- Main floor of a 250 g quadcopter. It clamps four arms from above and carries the electronics.
- Datum: aircraft centre; x aft, y right, mm.
- Arms: 3 mm thick, about 9 mm wide where they leave the clamp, 57° from the x axis, starting 5 mm from the centre. M2 screws come up through them at (±4.36, ±6.71) and (±10.89, ±16.77); only their heads, below, can be reached later.
- Main board above: M2 screws standing up at (15, 0), (-21, 0) and (-3, ±18). The side pair lies 2 mm from the arms' edges.
- Video unit above: 33.5 mm square, M2 at (27.2, ±10) and (47.2, ±10). It sheds up to 9 W through fins underneath.
- Four posts above, M2 from below: (17.9, ±8.3), (58.4, ±10.25).
- Load: 3.5 N up at each motor, 75 mm out along the arm; in a crash 100 N on one.
- Outdoors, dry. 3,000 a year.

The deck has to be light, stiff and insulating under a live board, so I rout it from 2.5 mm carbon-epoxy with plies at 0, 90 and ±45° to the x axis. Carbon conducts, so adhesive polyimide film covers the top from the nose to the video unit, lobes included, cut clear of the nuts and posts.

Lobes 9 mm wide follow each arm to 24.5 mm from the centre. Full thrust presses about 12.6 N on a lobe's end, 4.5 mm past the outer screw: 57 N mm on (9 - 3.2) x 2.5²/6 = 6.0 mm³, or 9 MPa. A 100 N crash brings about 360 N there, some 270 MPa by the same sum. Phenolic laminate insulates by itself but breaks in bending at 100 to 150 MPa, so a lobe of it would crack at some 37 to 56 N on the motor. The carbon-epoxy is good for about 500 MPa, 1.85 times the crash stress. The sum leaves out the peak at the edge of the nut's hole, so a drop test must show that it holds.

The eight arm holes are 3.175 mm, for knurled press nuts, so the arm screws can be driven from below with the body closed. The four board holes are countersunk from below to 4.5 mm, which keeps their heads flush beside the arms.

A window under the video unit lets air at its fins, and a smaller one opens at the unit's rear edge. Small ears carry the board's side screws.

The part in CadQuery (millimetres):

```python
"""Deck. The upper bottom plate: clamps the arm roots from above, and carries board, video unit and posts."""

import math
import cadquery as cq

M2_CLEAR = 2.2
SINK_HEAD = 4.5
PRESS_NUT_HOLE = 3.175
DECK_T = 2.5  # carbon-epoxy sheet; polyimide film insulates its top under the board
CORNER_R = 1
ARM_ANGLE = 57
ARM_SCREWS = (8, 20)  # along the arm
ROOT_W = 9
DECK_LOBE_L = 24.5
LOBE_BEVEL = 1.6
MID_POST = (17.9, 8.3)
REAR_POST = (58.4, 10.25)
DECK_NOSE = [(-25, 2.5), (-14.5, 12, 3)]
DECK_TAIL = [(17.5, 14.5, 2), (26.5, 14.5), (31, 10.3, 2), (43.4, 10.3, 2), (47.9, 14.5), (59, 14.5), (62.3, 11)]
DECK_WINDOWS = [[(26, 2), (31, 6), (43.4, 6), (48.4, 2)], [(51.4, 2.5), (54, 6), (58.4, 6)]]  # let air at the video unit's fins
EAR_W = 3.4
BOARD_X = -3
BOARD_TURN = 45
BOARD_PATTERN = 25.5
VIDEO_X = 37.2
VIDEO_PATTERN = 20


def polar(length, angle, across=0):
    """The point so far along a direction, and so far to its left."""
    c, s = math.cos(math.radians(angle)), math.sin(math.radians(angle))
    return length * c - across * s, length * s + across * c


def on_arm(along, across=0):
    """A corner on the rear right arm."""
    return polar(along, ARM_ANGLE, across)


def flipped(corners, sx=1, sy=-1):
    return [(sx * x, sy * y, *r) for x, y, *r in corners]


def both_sides(half):
    """A whole outline from its right half."""
    return [*half, *flipped([c for c in half if c[1]])[::-1]]


def pairs(*points):
    return [(x, side * y) for x, y in points for side in (1, -1)]


def outline(corners, radius=CORNER_R):
    """A closed wire through the corners, each rounded."""
    points, ends = [cq.Vector(c[0], c[1]) for c in corners], []
    for k, corner in enumerate(corners):
        here, r = points[k], corner[2] if len(corner) > 2 else radius
        back, on = (points[k - 1] - here).normalized(), (points[(k + 1) % len(points)] - here).normalized()
        half = math.acos(max(-1, back.dot(on))) / 2
        ends.append((here + back * (r / math.tan(half)), here + (back + on).normalized() * (r / math.sin(half) - r), here + on * (r / math.tan(half))) if r else (here,))
    wire = cq.Workplane("XY").moveTo(ends[-1][-1].x, ends[-1][-1].y)
    for this in ends:
        wire = wire.lineTo(this[0].x, this[0].y)
        if len(this) > 1:
            wire = wire.threePointArc((this[1].x, this[1].y), (this[2].x, this[2].y))
    return wire.close()


def on_board(u, v):
    x, y = polar(u, BOARD_TURN, v)
    return BOARD_X + x, y


QUARTERS = [(-1, -1), (1, -1), (1, 1), (-1, 1)]  # front left, rear left, rear right, front right
ARM_HOLES = [(sx * on_arm(r)[0], sy * on_arm(r)[1]) for sx, sy in QUARTERS for r in ARM_SCREWS]
BOARD_HOLES = [(sx * BOARD_PATTERN / 2, sy * BOARD_PATTERN / 2) for sx, sy in QUARTERS]
STACK_HOLES = [on_board(*p) for p in BOARD_HOLES]
VIDEO_HOLES = [(sx * VIDEO_PATTERN / 2, sy * VIDEO_PATTERN / 2) for sx, sy in QUARTERS]


def lobe(length):
    """The corners of a plate where it runs out along the rear right arm."""
    return [on_arm(*corner) for corner in both_sides([(length - LOBE_BEVEL, ROOT_W / 2), (length, ROOT_W / 2 - LOBE_BEVEL)])]


rear, (x, y) = lobe(DECK_LOBE_L), max(STACK_HOLES, key=lambda p: p[1])
ear = [(x - EAR_W - 0.4, y + 1.2, 1.1), (x - EAR_W / 2, y + EAR_W, 2), (x + EAR_W / 2, y + EAR_W, 2), (x + 2 * EAR_W, y - 3.2, 2.5)]
half = [*DECK_NOSE, *flipped(rear, -1, 1)[::-1], *ear, *rear[:-1], (*rear[-1][:2], 0.5), (15.2, DECK_TAIL[0][1]), *DECK_TAIL[1:]]

deck = outline(both_sides(half)).extrude(DECK_T)
for window in DECK_WINDOWS:
    deck = deck.cut(outline(both_sides(window), 1.5).extrude(DECK_T))

post_holes = [*pairs(MID_POST, REAR_POST), *[(VIDEO_X + x, y) for x, y in VIDEO_HOLES]]
deck = deck.cut(cq.Workplane("XY").pushPoints(ARM_HOLES).circle(PRESS_NUT_HOLE / 2).extrude(DECK_T))
deck = deck.cut(cq.Workplane("XY").pushPoints(post_holes).circle(M2_CLEAR / 2).extrude(DECK_T))

# the board's screws are sunk from below, where y runs the other way
deck = (
    deck.faces("<Z")
    .workplane(origin=(0, 0, 0))
    .pushPoints(flipped(STACK_HOLES))
    .cskHole(M2_CLEAR, SINK_HEAD, 90)
)

result = deck
```
